- The pivot of the latch hook in the leg of a pipe vise's frame, fitted for life.
- Datum: the front seat round the hole. The rear seat is 20 mm behind it. Both are flat, 13 mm across, and sunk 1 mm into the leg.
- Between them lie a 4.5 mm wall, an 11 mm slot and another 4.5 mm wall. The holes are 9.1 mm.
- The hook in the slot is 9 mm thick, with a 9.3 mm eye, and must swing freely under its own weight.
- Pull across the pin: 3.4 kN in rated use, 6.1 kN at worst.
- Nothing may work loose through knocks; damp and oil.
- 5,000 a year.

A pin fitted for life needs no thread: a head in front and a tail formed over behind will hold it. At 6.1 kN the 9 mm shank sees 6,100 / (2 x 63.6) = 48 MPa in shear. Bending governs: each wall carries 3,050 N, on an arm of 5.5 mm from the middle of the wall to the middle of the hook's near half, and 3,050 x 5.5 / 71.6 = 234 MPa. Soft 23MnB4 yields at about 300 MPa, so the shank holds at worst, with a margin of about 1.3.

The risk lies in forming the tail. A solid end needs heavy blows, which could swell the shank and bind the hook. This tail is hollow, with a 6.6 mm bore, and rolls over with little force. The bore ends inside the rear wall, short of the slot, so the shank in the hook's eye stays solid and round.

The low domed head is 11.2 mm across and the rolled tail 11.5 mm. Both fit the 13 mm seats and cover the 9.1 mm holes.

Boron steel 23MnB4 suits cold heading, which makes head and bore without cutting. The pin is zinc plated before it is fitted.

The model, in CadQuery:

```python
"""Hook pin. As set: the hollow tail is rolled over behind the yoke."""

import math

import cadquery as cq

EDGE = 0.8  # height of the head's rim, and radius on the tail's outer edge
YOKE_T = 22
DISH_DEPTH = 1
PIN_D = 9
PIN_HEAD_D, PIN_HEAD_H, PIN_GRIP = 11.2, 2, YOKE_T - 2 * DISH_DEPTH
PIN_TAIL_D, PIN_TAIL_H, PIN_BORE, PIN_BORE_DEPTH = 11.5, 1.2, 6.6, 1.5


def dome(diameter, height):
    """A round head that stands on z = 0."""
    rise = height - EDGE
    radius = ((diameter / 2) ** 2 + rise**2) / (2 * rise)
    half = math.asin(diameter / 2 / radius) / 2
    middle = (radius * math.sin(half), height - radius + radius * math.cos(half))
    return (
        cq.Workplane("XZ")
        .lineTo(diameter / 2, 0)
        .lineTo(diameter / 2, EDGE)
        .threePointArc(middle, (0, height))
        .close()
        .revolve(360, (0, 0, 0), (0, 1, 0))
    )


r, bore, end = PIN_D / 2, PIN_BORE / 2, -PIN_GRIP - PIN_TAIL_H
pin = (
    cq.Workplane("XZ")
    .lineTo(r, 0)
    .lineTo(r, -PIN_GRIP)
    .lineTo(PIN_TAIL_D / 2, -PIN_GRIP)
    .lineTo(PIN_TAIL_D / 2, end + EDGE)
    .tangentArcPoint((-EDGE, -EDGE))
    .lineTo(bore + PIN_TAIL_H, end)
    .tangentArcPoint((-PIN_TAIL_H, PIN_TAIL_H))
    .lineTo(bore, PIN_BORE_DEPTH - PIN_GRIP)
    .lineTo(0, PIN_BORE_DEPTH + 1 - PIN_GRIP)
    .close()
    .revolve(360, (0, 0, 0), (0, 1, 0))
    .union(dome(PIN_HEAD_D, PIN_HEAD_H))
)

result = pin
```
